We need a support for the home switch of a trolley that runs in a welded steel base frame. The switch is an M12 x 1 proximity type, 45 mm long, standing upright with its sensing face up and held by two nuts 6 mm thick.

Take the switch's axis as datum. A flat upright steel wall, 4 mm thick, faces it 79 mm away; it is flat from 64 mm below the sensing face to 14 mm above. The trolley's steel underside passes 2 mm above the sensing face, so nothing else may come that high. A moving belt runs beside the switch, its near edge 44 mm from the axis.

The load is a careless push of 50 N at the switch. The place is dry and dusty. We build 200 a year.

The only firm structure in reach is the wall 79 mm away, so the support is a flat cantilever, welded to the wall by its square end. It is laser-cut from 3 mm S235 and needs no bend.

It is 32 mm wide and 95 mm long. That leaves 28 mm to the belt. The 50 N push gives 50 x 79 = 3,950 N mm at the root, over 32 x 3² / 6 = 48 mm³, or 82 MPa. The tip gives about 0.5 mm, a quarter of the sensing gap, and springs back.

A plain 12.5 mm hole takes the switch. Its two nuts clamp the sheet from both sides, so the 2 mm gap is set on the thread and the tab needs no accurate height. The free corners have a 5 mm radius.

The part in CadQuery (millimetres):

```python
"""Switch tab."""

import cadquery as cq

HEAVY_SHEET = 3
BEARER_X = 1315
BEARER_T = 4
SWITCH_HOLE = 12.5
X_SWITCH_X = 1232
SWITCH_TAB_W = 32

tab = (
    cq.Workplane("XY", origin=(-SWITCH_TAB_W / 2, 0, 0))
    .box(
        BEARER_X - BEARER_T - X_SWITCH_X + SWITCH_TAB_W / 2,
        SWITCH_TAB_W,
        HEAVY_SHEET,
        centered=(False, True, False),
    )
    .edges("|Z and <X")
    .fillet(5)
    .faces(">Z")
    .workplane(origin=(0, 0, 0))
    .hole(SWITCH_HOLE)
)

result = tab
```
